A cable lug has to be clamped to a bushing through the rear opening of a rubber tee, and the plug that closes the opening then screws to the same fastener. Design that fastener; 20,000 a year.

All positions are along its axis from the middle of the lug's palm, positive toward the bushing:
- Bushing: M16 thread from +6, in a hole 29 mm deep.
- Palm: −6 to +6, hole 17 mm.
- Two washers, 17 × 30 mm: −6 to −12 when tightened.
- Plug: M12 thread, first picked up at −36.
- Rubber bore round the tool: 40 mm at −7.5, widening to 46 at the mouth, −66.

Tightening torque is 50 N m at the bushing and 40 N m at the plug. It carries no current by design. The box is damp, and the joint must come apart again after years.

Two threads and a drive have to fit in one line. From the washers at −12, a 42 mm M16 shank reaches +30. That puts 24 mm, or 1.5 diameters, in the bushing and leaves 5 mm free at the bottom.

The drive is an 8 mm hexagon, 22 mm across flats; a deep socket about 32 mm across takes in the tail and clears the 40 mm bore. From −20 to −36 that leaves 16 mm for the M12 tail.

At 50 N m the shank pulls 50/(0.2 × 0.016) = 15.6 kN, or about 100 MPa on 157 mm². The tail at 40 N m sees 16.7 kN, or about 200 MPa on 84 mm². Cold-worked stainless 304 of class A2-70 yields at 450 MPa and resists the damp.

At this volume the stud is cold headed: the tail is extruded, the collar upset and trimmed to the hexagon, and both threads rolled. So there are no undercuts, and both ends have 1.5 mm chamfers to start the threads.

The model, in FreeCAD:

```python
"""Clamping stud.

z = 0 is the hexagon's face on the washers, at -12 in the brief; +Z points to the plug, away from the bushing.
"""

import math

import FreeCAD as App
import Part
from FreeCAD import Vector

LEAD_IN = 1.5
STUD_D, STUD_L, HEX_AF, HEX_H, TAIL_D, TAIL_L = 16, 42, 22, 8, 12, 16

hex_r = HEX_AF / 2 / math.cos(math.radians(30))
corners = [
    Vector(hex_r * math.cos(math.radians(a)), hex_r * math.sin(math.radians(a)), 0)
    for a in range(0, 360, 60)
]
head = Part.Face(Part.makePolygon(corners + corners[:1])).extrude(Vector(0, 0, HEX_H))
shank = Part.makeCylinder(STUD_D / 2, STUD_L, Vector(0, 0, -STUD_L))
tail = Part.makeCylinder(TAIL_D / 2, HEX_H + TAIL_L)
stud = head.fuse(shank).fuse(tail).removeSplitter()

ends = [
    e
    for e in stud.Edges
    if abs(e.CenterOfMass.z + STUD_L) < 1e-4
    or abs(e.CenterOfMass.z - HEX_H - TAIL_L) < 1e-4
]
result = stud.makeChamfer(LEAD_IN, ends)
Part.show(result)
```
